At either end of its travel, a 1.75 t carriage on a beam must run into a rubber-like buffer. This part is what hits the buffers, in both directions.

1. It sits on the rear face of the carriage plate, which is the datum. The beam's wall is 95 mm behind that face.
2. The buffers are 50 mm across. Their axes lie 57 mm behind the datum, parallel to the travel.
3. Vertically, a rail seat ends 62 mm below the buffer axis and a rack seat begins 69 mm above it.
4. A hit at 480 mm/s, with the motor still pushing, gives up to 25 kN. It must leave no lasting bend.
5. The buffers' positions along the beam will be set to suit the part.
6. One per machine, 30 a year.

This is a short cantilever that takes 25 kN at 57 mm from its root, from either side. A solid block does that with no ribs, so I saw it from 101.6 × 50.8 mm S235 flat bar and weld it to the carriage plate.

The 50.8 mm lies along the travel, where the bending is. The root modulus is 101.6 × 50.8² / 6 = 43,700 mm³, and 25,000 × 57 / 43,700 gives 33 MPa.

The block stands 86 mm out. The buffer's far edge is at 82 mm, so its whole face lands on steel, and 9 mm remains to the beam's wall. The 101.6 mm width stands upright, centred on the buffer. That leaves 11 mm to the rail seat and 18 mm to the rack seat. It needs no holes, because the buffers have their own mounts.

CAD program (CadQuery, mm):

```python
"""Striker. The face x = 0 is welded to the carriage plate; x runs toward the beam, y is upright, and z lies along the travel."""

import cadquery as cq

STOP_W = 101.6
STOP_T = 50.8
STOP_HEIGHT = 64

result = cq.Workplane("XY").box(STOP_HEIGHT + 22, STOP_W, STOP_T, centered=(False, True, False))
```
